A 2.5 mm wire rope turns the hip joint of a worn lifting aid through this part, which must draw in 61.4 mm of rope over 105 degrees. Distances run outward along the axis from the inner face of a 25 × 37 × 7 bearing. A 20 × 32 × 7 bearing starts at 18. The leg turns on plain bushes, bore 20 at 26.5 to 33.5 and bore 15 at 40 to 45, with a 6 mm thick catch wheel between them that must fit at one angle only, and is turned over for the left leg. An M5 screw closes the end at 45. The rope lies at 0.5 and ends in a sleeve 5.5 × 10. A fixed boss, 42 across, comes in to 0 from the outer side, and a 5 mm pin at radius 25.3 ends there too and must stop the unloaded part. A cover leaves radius 37, from -3.6 to 5. Pull is 1,180 N, with 20 N·m of bending from the leg. One design serves left and right, in wet and mud: 200 a year.

Drawing 61.4 mm in 105 degrees asks for a pitch radius of 61.4/1.83 ≈ 33.5 mm, so the torque is 1,180 × 0.0335 ≈ 40 N·m. Rim and axle are one piece, which saves a joint for that torque.

The rim is 7 mm thick and 72 across, with a 2.7 mm groove. A 45 mm recess lets it reach over the fixed boss. The rope's sleeve drops into an open notch and bears on about 14 mm² beside the groove: roughly 85 MPa, a reason for 7075.

The axle is bored hollow. Where it is 20 mm outside and 15 inside, twist gives 37 MPa and bending 37, about 75 together. A hexagon 17 across flats drives the catch wheel, and one corner is cut back so that it fits at one angle only. It still goes on with either face outward, as right and left need, so its faces must be marked R and L: with the wrong one outward, its tooth points backwards.

A curved slot for the stop pin ends equally far from the notch on both sides, so one part serves left and right. Turning keeps journals and groove true to each other; hexagon, notch and recess are milled. Hard anodising protects the running surfaces.

CAD program (build123d, mm):

```python
"""Hip pulley. z runs outward along the axis; the inner face of the 25 x 37 x 7 bearing, the brief's datum, is at z = -15."""

from math import atan2, cos, degrees, radians, sin, tan
from build123d import *

ROPE_D = 2.5
GROOVE = 2.7
BEARING = (25, 37, 7)
SMALL_BEARING = (20, 32, 7)
BEARING_Z = -15
SMALL_BEARING_Z = 3
PULLEY_R, PULLEY_RIM, PULLEY_T, PULLEY_Z = 33.5, 36, 7, -14.5
PULLEY_FACES = (PULLEY_Z - PULLEY_T / 2, PULLEY_Z + PULLEY_T / 2)
HUB_D, RECESS_D, RECESS_Z = 28, 45, BEARING_Z - 0.5  # the fixed boss stands in this recess
COLLAR_D, HEX, HEX_KEY, HEX_PLAY, TIP_D, AXLE_END, AXLE_THREAD = 23, 17, 8.5, 0.04, 15, 30, 11  # one corner of the hexagon is cut back to HEX_KEY
PULLEY_HOLES = (12, 22, range(60, 301, 48))  # in its web: across, radius, angles
AXLE_BORES = [(19.5, -3), (15, 10)]  # across, up to z
REST_PIN, REST_SLOT, REST_LAND = (25.3, 320), 8.4, 30  # radius and angle; the pulley's slot for it, and how far its ends stay from the notch
ROPE_STOP = (5.5, 10)
NOTCH_FLOOR = 29
CHEEKS = (18.5, 24.9)
INWARD = (0, 0, -1)
OUTWARD = (0, 0, 1)


def polar(r, angle):
    return r * cos(radians(angle)), r * sin(radians(angle))


def corner(before, p, after):
    """How far a path turns left at p, and how much of each leg the radius of p takes."""
    turn = degrees(atan2(after[1] - p[1], after[0] - p[0]) - atan2(p[1] - before[1], p[0] - before[0]))
    turn = (turn + 180) % 360 - 180
    return turn, p[2] * tan(radians(abs(turn) / 2)) if len(p) > 2 else 0


def outline(points):
    """A face through corners (x, y) or (x, y, radius)."""
    stops = []
    for before, p, after in zip(points[-1:] + points[:-1], points, points[1:] + points[:1]):
        turn, leg = corner(before, p, after)
        here = Vector(p[:2])
        way_in, way_out = (here - Vector(before[:2])).normalized(), (Vector(after[:2]) - here).normalized()
        stops.append((here - way_in * leg, way_in, here + way_out * leg, leg))
    edges = []
    for (start, way, end, leg), following in zip(stops, stops[1:] + stops[:1]):
        if leg:
            edges.append(Edge.make_tangent_arc(start, way, end))
        if (following[0] - end).length > 1e-6:
            edges.append(Edge.make_line(end, following[0]))
    face = Face(Wire(edges))
    return face if face.normal_at().Z > 0 else -face


def level(z):
    return Plane.XY.offset(z)


def slab(shape, low, high, mode=Mode.ADD):
    """Extrudes a flat shape between two heights."""
    extrude(shape.moved(Pos(0, 0, low)), amount=high - low, dir=(0, 0, 1), mode=mode)


def bore(at, along, d, depth, point=0):
    """A hole from a point along a direction; point: the drill's angle, where the hole is blind."""
    start = Plane(origin=at, z_dir=along)
    add(Solid.make_cylinder(d / 2, depth, start), mode=Mode.SUBTRACT)
    if point:
        add(Solid.make_cone(d / 2, 0, d / 2 / tan(radians(point / 2)), start.offset(depth)), mode=Mode.SUBTRACT)


def turned(profile):
    """Revolves a profile of (radius, z) about z."""
    revolve(Plane.XZ * outline(profile), Axis.Z)


def arc_slot(r, wide, angles):
    """A slot with round ends, bent about the origin."""
    with BuildSketch() as plan:
        SlotArc(Edge.make_three_point_arc(*(polar(r, a) for a in (angles[0], sum(angles) / 2, angles[1]))), wide)
    return plan.sketch.face()


def shaft(*lands, ease=0.4):
    """Profile of a turned outside from (diameter, z from, z to) in rising order, with its two ends chamfered."""
    points = [p for d, a, b in lands for p in ((d / 2, a), (d / 2, b))]
    (r0, z0), (r1, z1) = points[0], points[-1]
    return [(r0 - ease, z0), (r0, z0 + ease), *points[1:-1], (r1, z1 - ease), (r1 - ease, z1)]


def solid_shaft(profile):
    turned([(0, profile[0][1]), *profile, (0, profile[-1][1])])


HEX_Z, HEX_D = (CHEEKS[0] + 0.1, CHEEKS[1] - 0.1), 19.4
AXLE = [(BEARING[0] / 2, BEARING_Z), (BEARING[0] / 2, BEARING_Z + BEARING[2]), (COLLAR_D / 2, BEARING_Z + BEARING[2] + 1), (COLLAR_D / 2, SMALL_BEARING_Z - 0.2),
        (SMALL_BEARING[0] / 2, SMALL_BEARING_Z - 0.2), (SMALL_BEARING[0] / 2, HEX_Z[0] - 0.5), *shaft((HEX_D, *HEX_Z), (TIP_D - 0.04, HEX_Z[1], AXLE_END))[1:]]
PULLEY_EDGE, WEB_HOLES = shaft((2 * PULLEY_RIM, *PULLEY_FACES)), [polar(PULLEY_HOLES[1], a) for a in PULLEY_HOLES[2]]


def keyed_hexagon(play=0):
    """A hexagon with its corner on x cut back, so that the catch wheel goes on at one angle only, with either face outward."""
    r, key = (HEX + play) / 2 / cos(radians(30)), HEX_KEY + play / 2
    side = (r - key) / tan(radians(30))
    return [(key, side), *(polar(r, 60 * k) for k in range(1, 6)), (key, -side)]


def pulley_recess():
    with BuildSketch() as plan:
        Circle(RECESS_D / 2)
        add(arc_slot(REST_PIN[0], REST_SLOT, (REST_LAND, 360 - REST_LAND)))
    return plan.sketch.face()


NOTCH_HALF = ROPE_STOP[1] / 2 + 0.2  # the rope's stop drops into an open notch, and bears on its wall


def rope_notch():
    return outline([(x, k * NOTCH_HALF, 1.6) for x, k in ((NOTCH_FLOOR, -1), (PULLEY_RIM + 3, -1), (PULLEY_RIM + 3, 1), (NOTCH_FLOOR, 1))])


root, low, high = PULLEY_R - ROPE_D / 2, PULLEY_Z - GROOVE / 2, PULLEY_Z + GROOVE / 2
with BuildPart() as pulley:
    solid_shaft([*PULLEY_EDGE[:2], (PULLEY_RIM, low), (root, low, GROOVE / 2), (root, high, GROOVE / 2), (PULLEY_RIM, high), *PULLEY_EDGE[2:]])
    slab(pulley_recess(), RECESS_Z, PULLEY_FACES[1], Mode.SUBTRACT)
    slab(rope_notch(), *PULLEY_FACES, Mode.SUBTRACT)
    with Locations(*WEB_HOLES):
        Hole(PULLEY_HOLES[0] / 2)
    solid_shaft([(HUB_D / 2, RECESS_Z), (HUB_D / 2, BEARING_Z), *AXLE])
    with BuildSketch(level(HEX_Z[0])):
        Circle(HEX_D)
        add(outline(keyed_hexagon(-HEX_PLAY)), mode=Mode.SUBTRACT)
    extrude(amount=HEX_Z[1] - HEX_Z[0], mode=Mode.SUBTRACT)
    for d, end in AXLE_BORES:
        bore((0, 0, PULLEY_FACES[0]), OUTWARD, d, end - PULLEY_FACES[0], 118)
    Hole(4.2 / 2)
    bore((0, 0, AXLE_END), INWARD, 5, AXLE_THREAD)  # M5

result = pulley.part
```
